The hollow rotor shaft of a robot joint drives a strain wave gear at up to 3,000 rpm and 5.2 N m, with 160 N of thrust either way. Distances are from its gear end. The gear's cam is held there by four M3 × 10 screws on a 29 mm circle, through a 4 mm web, and centred by its 35 mm bore, which slips over the first 6.5 mm of the shaft. A greased 35 mm lip seal runs at 7.5 to 11.5 mm. Ball bearings of 35 and 30 mm bore, each 7 mm wide, start at 12.5 and 48 mm, and between them a magnet sleeve, 36 mm bore and 22 mm long, starts at 20.5 mm. A 1.5 N m brake disc, with a 29 mm bore 28 mm across its flats, sits near 60 mm, and an encoder hub with a 29 mm bore and two set screws at 73.75 mm seats on the far end at 75.5 mm. A slowly turning tube, 22 mm outside, passes through. We need 900 a year.

A seal lip and two bearings run on this part, so I turn it from pre-hardened 42CrMo4, induction-harden the seal track, and grind it with the bearing seats. The 23 mm bore leaves 0.5 mm round the tube.

The diameters step down from a 38 mm collar, so everything slides on from its own end. The front bearing stops against the collar and the rear one against a 33 mm shoulder, and these carry the thrust. Both seats are 0.01 mm over the bore, for a press fit. The magnet sleeve's seat is 0.04 mm under, for adhesive.

The nose wall is 6 mm, with the M3 threads in its middle. At 5.2 N m they need 5.2 / 0.0145 / 0.15 = 2.4 kN of clamping in all, or 600 N each. Two flats, 28 mm apart, run from behind the rear bearing to the end: they drive the brake disc and give the hub's set screws a flat seat.

The part in build123d (millimetres):

```python
"""Large motor shaft, along z: its gear end is at z = -24, its far end at z = 51.5."""

import math
from functools import cache
from types import SimpleNamespace
from build123d import *

LARGE = SimpleNamespace(
    name="Large", d=120, port_d=118, front=62, port=72, seam=38, top=75, cap_round=15, band=11, dust=4, lip_d=116,
    wall=4, socket=100, throat=86, throat_t=6, radial=(4, 16), radials=12, pin_r=46.5,
    flange_recess=(70, 6), flange_pcd=54, flange_screw=(5, 16), flange_pin=(5, 10), flange_pilot=42, link_bore=83,
    bearing_d=107, roller_d=70, cup_z=-47, gear_pcd=96, gear_screw=(5, 25), gear_pin=24, gear_bore=108,
    spline_d=85, spline_relief=77, ledge=(-41, -29), pitch_d=63, teeth_z=-28, ring_size=(81, 2),
    boss_d=44, boss_t=4, cup_pcd=33, cup_screw=(5, 16), cup_pin=(5, 16), tube_d=22, tube_bore=19,
    wave_web=4, wave_pcd=29, wave_screw=(3, 10), shaft_bore=23, rotor_seat=36, tail_d=29,
    front_bearing=(35, 47, 7), rear_bearing=(30, 42, 7), shaft_seal=(35, 42, 4), tube_seal=(22, 28, 4),
    stator=(85, 53), stack=22, motor_wall=3, motor_d=107, motor_pcd=99, motor_screw=(4, 30), motor_back=33, notch_r=37,
    brake=(62, 14), brake_pcd=54, brake_screw=(3, 16), brake_grip=10,
    carrier_z=30, carrier_foot=(80, 3), carrier_pcd=74, carrier_screw=(2.5, 8),
    gear_size=25, ratio=120, rated=139, peak=200, speed=150, motor="1.85 Nm rated, 5.2 Nm peak", holding=1.5, brake_watts=8, lead=4,
    grams=dict(outer=480, inner=340, spline=430, flex=75, wave=140, stator=375, rotor=140, brake=180, disc=20, front=27, rear=24, washer=0.7))
SMALL = SimpleNamespace(
    name="Small", d=95, port_d=93, front=54, port=63, seam=29, top=63, cap_round=11, band=8, dust=3, lip_d=91,
    wall=3.5, socket=80, throat=68, throat_t=5, radial=(3, 12), radials=8, pin_r=36.8,
    flange_recess=(52, 4), flange_pcd=42, flange_screw=(4, 12), flange_pin=(3, 10), flange_pilot=32, link_bore=66,
    bearing_d=80, roller_d=50, cup_z=-41, gear_pcd=71, gear_screw=(4, 20), gear_pin=20, gear_bore=84,
    spline_d=60, spline_relief=54, ledge=(-37, -27), pitch_d=43, teeth_z=-26, ring_size=(57, 1.5),
    boss_d=31, boss_t=3, cup_pcd=22.5, cup_screw=(3, 12), cup_pin=(3, 12), tube_d=14, tube_bore=12,
    wave_web=3, wave_pcd=20, wave_screw=(2.5, 8), shaft_bore=15, rotor_seat=24, tail_d=19,
    front_bearing=(25, 32, 4), rear_bearing=(20, 27, 4), shaft_seal=(25, 32, 4), tube_seal=(14, 20, 3),
    stator=(54, 33), stack=17, motor_wall=4, motor_d=78, motor_pcd=70, motor_screw=(3, 25), motor_back=25, notch_r=25,
    brake=(48, 10), brake_pcd=41, brake_screw=(2.5, 12), brake_grip=7.5,
    carrier_z=23, carrier_foot=(62, 13), carrier_pcd=56, carrier_screw=(2.5, 20),
    gear_size=17, ratio=100, rated=31, peak=55, speed=180, motor="0.58 Nm rated, 1.67 Nm peak", holding=0.4, brake_watts=5, lead=3,
    grams=dict(outer=240, inner=160, spline=150, flex=28, wave=50, stator=138, rotor=43, brake=85, disc=8, front=7, rear=6, washer=0.3))
CAP_SCREW_INSET = 7.5
SEAM_GAP = 0.5
DUST_REBATE = 2
LEAD_IN, SLIDE, CLOSE, TIGHT, BOND = 0.5, 0.03, 0.01, 0.01, 0.04  # chamfer; taken off or put on a shaft that slides, centres a gear or a link, is pressed, is bonded
FRONT_BEARING_Z = -11.5
STACK_Z = -4
END_TURNS = 5
FLAT = 0.5
RING_T = 1.5
READER_GAP = 0.6
HUB_FLANGE_T = 4.5
RING_HUB = (4.5, 5.5)
CARRIER_ENGAGED = 5
WAVE_SCREWS = 4
POST = (8, 6)
BOARD_T = 1.6
METRIC = {2.5: (0.45, 2.9, 4.5, 2), 3: (0.5, 3.4, 5.5, 2.5), 4: (0.7, 4.5, 7, 3), 5: (0.8, 5.5, 8.5, 4), 6: (1, 6.6, 10, 5), 8: (1.25, 9, 13, 6)}
UP = (Align.CENTER, Align.CENTER, Align.MIN)
for s in (LARGE, SMALL):  # sizes that follow from the others
    s.gap = s.band + s.dust - 1  # from a socket's floor to the shoulder of the link in it
    s.lip = s.gap - SEAM_GAP
    s.spigot = s.socket - CLOSE
    s.dust_seat = s.lip_d - 2 * DUST_REBATE
    s.radial_z = s.band / 2 + 0.3
    s.output = s.front + s.band + s.dust
    s.inner_ring_z = -s.front - 2
    s.lug_r = s.d / 2 - CAP_SCREW_INSET
    s.nose_z = s.teeth_z + s.wave_web
    s.stack_top = STACK_Z + s.stack
    s.motor_floor = s.stack_top + END_TURNS + 1
    s.brake_bore = s.tail_d + 7
    s.brake_top = s.motor_back + s.brake[1]
    s.carrier_pilot = s.brake[0] + 1
    s.carrier_grip = s.carrier_screw[1] - CARRIER_ENGAGED
    s.ring_z = s.brake_top + 0.5 + HUB_FLANGE_T  # the seat of the motor's encoder ring
    s.hub_screw_z = s.ring_z - HUB_FLANGE_T / 2
    s.shaft_end = s.ring_z - 0.5
    s.seal_z = s.shaft_end + 0.8
    s.reader_z = s.ring_z + RING_T + READER_GAP
    s.track_z = s.reader_z + BOARD_T + READER_GAP  # the face of the output's encoder ring
    s.tube_end = s.track_z + RING_HUB[1]
    s.board_z = s.reader_z + BOARD_T + POST[0]


def polar(r, angle):
    return r * math.cos(math.radians(angle)), r * math.sin(math.radians(angle))


def circle_of(pcd, count, first=None):
    """Evenly spaced points; the first lies half a step from +x unless its angle is given."""
    return [polar(pcd / 2, (180 / count if first is None else first) + 360 * k / count) for k in range(count)]


def chamfered(profile):
    """A profile's points, with each marked corner cut off."""
    points = []
    for k, (d, z, *cut) in enumerate(profile):
        if not cut:
            points.append((d, z))
            continue
        for other in (profile[k - 1], profile[(k + 1) % len(profile)]):
            share = cut[0] / math.hypot((other[0] - d) / 2, other[1] - z)
            points.append((d + (other[0] - d) * share, z + (other[1] - z) * share))
    return points


def half_section(profile, plane=Plane.XZ):
    with BuildSketch(plane) as sketch:
        Polygon(*[(d / 2, z) for d, z in chamfered(profile)], align=None)
    return sketch.sketch


def tap_drill(m):
    return round(m - METRIC[m][0], 2)


def drill_depth(m, depth):
    return depth + 3 * METRIC[m][0]


@cache
def blind_hole(d, depth, thread=None):
    """A drilled hole down from z = 0, with its point; thread: (size, length)."""
    mouth = [(thread[0], 0), (thread[0], -thread[1]), (d, -thread[1])] if thread else [(d, 0)]
    with BuildPart() as hole:
        revolve(half_section([(0, 0), *mouth, (d, -depth), (0, -depth - d / 2 * math.tan(math.radians(20)))]), Axis.Z)
    return hole.part


def tapped_hole(m, depth):
    return blind_hole(tap_drill(m), drill_depth(m, depth), (m, depth))


def facing_down(z):
    return Plane((0, 0, z), x_dir=(1, 0, 0), z_dir=(0, 0, -1))


def inner_ring_d(bearing):
    return bearing[0] + 0.32 * (bearing[1] - bearing[0])


def motor_shaft_profile(s, stock=0):
    """stock: left on the nose, whose seal track is hardened, and on both bearing seats; all three are then ground."""
    (front, _, front_w), (rear, _, rear_w) = s.front_bearing, s.rear_bearing
    collar, shoulder = math.floor(inner_ring_d(s.front_bearing)), math.floor(inner_ring_d(s.rear_bearing))
    nose, front, rear = front - CLOSE + 2 * stock, front + TIGHT + 2 * stock, rear + TIGHT + 2 * stock
    seat, tail = s.rotor_seat - BOND, s.tail_d - SLIDE
    return [(s.shaft_bore, s.nose_z, 0.3), (nose, s.nose_z, LEAD_IN + stock), (nose, FRONT_BEARING_Z - 1), (front, FRONT_BEARING_Z - 0.5), (front, FRONT_BEARING_Z + front_w),
            (collar, FRONT_BEARING_Z + front_w), (collar, STACK_Z + 0.5), (seat, STACK_Z + 0.5), (seat, s.stack_top + 1.5, LEAD_IN), (shoulder, s.stack_top + 1.5), (shoulder, s.motor_floor),
            (rear, s.motor_floor), (rear, s.motor_floor + rear_w + 0.2), (tail, s.motor_floor + rear_w + 1.2), (tail, s.shaft_end, 0.3), (s.shaft_bore, s.shaft_end, 0.3)]


def wave_thread(s):
    return s.wave_screw[1] - s.wave_web + 1


def motor_shaft(s):
    with BuildPart() as part:
        revolve(half_section(motor_shaft_profile(s)), Axis.Z)
        with Locations(facing_down(s.nose_z)):
            with Locations(*circle_of(s.wave_pcd, WAVE_SCREWS)):
                add(tapped_hole(s.wave_screw[0], wave_thread(s)), mode=Mode.SUBTRACT)
        # two flats drive the brake disc and the encoder hub
        with Locations(*[(0, side * (s.tail_d / 2 - FLAT + 1), s.motor_back) for side in (1, -1)]):
            Box(s.tail_d, 2, s.shaft_end - s.motor_back, align=UP, mode=Mode.SUBTRACT)
    return part.part


@cache
def make_large_motor_shaft():
    return motor_shaft(LARGE)


result = make_large_motor_shaft()
```
